The battery and electronics of a walking exoskeleton ride on a flat plate behind the patient's back. This part houses them. The datum is the box's middle on the plate, with x across and y up, in mm.

- M5 threads in the plate at (±60, −4.5), (±60, 136.5) and (±106, 66).
- Circuit board: 292 x 116, centred on (0, −88), on six posts 8 high, spaced 122 by 104.
- Battery: 180 x 130 x 70, 3 kg, centred on (0, 66), with leads over its top. Its own strap runs across it and screws into the plate at (±106, 66). A spacer, 10 across, on each of the other four screws keeps it from sliding up or down.
- Cable plugs pass both side walls beside the board: three openings of 28 x 13 each. Outside each wall a cable hood covers them, held by two M4 screws at y = −148 and −28, 16 from the plate.
- Main switch, 19.2 x 12.9 opening, in the top wall; a cable gland, 12.2 hole, in a side wall.
- A flat removable lid carries a stop button that stands 39 proud. Lid and button must pass a beam 200 behind the plate.
- 100 a year.

At 100 a year a folded tray beats anything that needs a tool. I laser-cut it from 1.52 mm 5052 with every opening in the flat blank, then bend up four walls. The corners stay open, so nothing is welded.

The board sets the width: 300 mm outside leaves 2.5 mm at each end. Board and battery, one above the other, fit in 330 mm with about 30 mm between them for wiring. A depth of 100 mm leaves about 26 mm over the battery for the leads. With lid and button the stack is 142 mm, well clear of the beam.

The top and bottom walls have lips turned in by 18 mm. They stiffen the opening and hold six clinch nuts for the lid.

Six holes in the floor match the plate's threads. The battery's strap is screwed through the floor into the plate, and the battery stands on the spacers of the two screws under it, so the thin sheet doesn't carry its 3 kg.

CAD program (CadQuery, mm):

```python
"""Control box."""

import cadquery as cq

CLEAR = {3: 3.4, 4: 4.5, 5: 5.5, 6: 6.6, 8: 9, 10: 11}  # ISO 273 medium
SHEET = 1.52
BOX = (300, 330, 100)
BOX_AT = 246
BOX_LIP = 18
BOX_SCREWS, LID_SCREWS = ((-60, -4.5), (60, -4.5), (-60, 136.5), (60, 136.5)), (125, 310)
MAIN_BOARD_Y = -88
MAIN_SCREWS = (122, 104)
PORT, PORT_PITCH, PORT_Z = (28, 13), 34, 15
BATTERY_Y = 66
BATTERY_SCREWS_X = 106
COMB_SCREWS_Y = 60
COMB_SCREWS_Z = 16
SWITCH_AT = (-58, 84)
SWITCH_HOLE = (19.2, 12.9)
GLAND_AT = (-5, 70)
GLAND_HOLE = 12.2


def tray(length, width, height, t, lip=0):
    """A sheet tray on z = 0 with four walls and open corners; the two walls across y may have a lip turned in."""
    edge = 2 * t
    body = cq.Workplane("XY").box(length - 2 * edge, width - 2 * edge, t, centered=(True, True, False))
    for turn, out, along, turned_in in ((0, length, width, 0), (180, length, width, 0), (90, width, length, lip), (270, width, length, lip)):
        x = out / 2
        half = along / 2 - edge - t
        wall = (
            cq.Workplane("XZ", origin=(0, half, 0))
            .moveTo(x - t / 2 - 10, 0)
            .hLineTo(x - edge)
            .tangentArcPoint((edge, edge))
        )
        if turned_in:
            wall = (
                wall.vLineTo(height - edge)
                .tangentArcPoint((-edge, edge))
                .hLineTo(x - turned_in)
                .vLineTo(height - t)
                .hLineTo(x - edge)
                .tangentArcPoint((t, -t))
            )
        else:
            wall = wall.vLineTo(height).hLineTo(x - t)
        wall = (
            wall.vLineTo(edge)
            .tangentArcPoint((-t, -t))
            .hLineTo(x - t / 2 - 10)
            .close()
            .extrude(2 * half)
        )
        body = body.union(wall.rotate((0, 0, 0), (0, 0, 1), turn))
    return body


BACK_THREADS = [(x, BOX_AT + y) for x, y in BOX_SCREWS] + [(side * BATTERY_SCREWS_X, BOX_AT + BATTERY_Y) for side in (1, -1)]
CLINCH = {4: (5.4, 7.9, 2), 6: (8.7, 11, 4)}  # shank, body, height

back_holes = cq.Workplane("XY", origin=(0, -BOX_AT, 0)).pushPoints(BACK_THREADS).circle(CLEAR[5] / 2).extrude(SHEET)
# clinch standoffs
board_holes = cq.Workplane("XY", origin=(0, MAIN_BOARD_Y, 0)).rarray(*MAIN_SCREWS, 3, 2).circle(4.2 / 2).extrude(SHEET)
lid_holes = cq.Workplane("XY", origin=(0, 0, BOX[2])).rarray(*LID_SCREWS, 3, 2).circle(CLINCH[4][0] / 2).extrude(-SHEET)
ports = (
    cq.Workplane("YZ", origin=(-BOX[0], MAIN_BOARD_Y, PORT_Z))
    .rarray(PORT_PITCH, 1, 3, 1)
    .rect(*PORT)
    .extrude(2 * BOX[0])
    .edges("|X")
    .fillet(2)
)
comb_holes = (
    cq.Workplane("YZ", origin=(-BOX[0], MAIN_BOARD_Y, COMB_SCREWS_Z))
    .rarray(2 * COMB_SCREWS_Y, 1, 2, 1)
    .circle(CLINCH[4][0] / 2)
    .extrude(2 * BOX[0])
)
gland_hole = cq.Workplane("YZ", origin=(-BOX[0] / 2, *GLAND_AT)).circle(GLAND_HOLE / 2).extrude(SHEET)
switch_hole = cq.Workplane("XZ", origin=(SWITCH_AT[0], BOX[1] / 2, SWITCH_AT[1])).rect(*SWITCH_HOLE).extrude(SHEET)

result = (
    tray(*BOX, SHEET, BOX_LIP)
    .cut(back_holes)
    .cut(board_holes)
    .cut(lid_holes)
    .cut(ports)
    .cut(comb_holes)
    .cut(gland_hole)
    .cut(switch_hole)
)
```
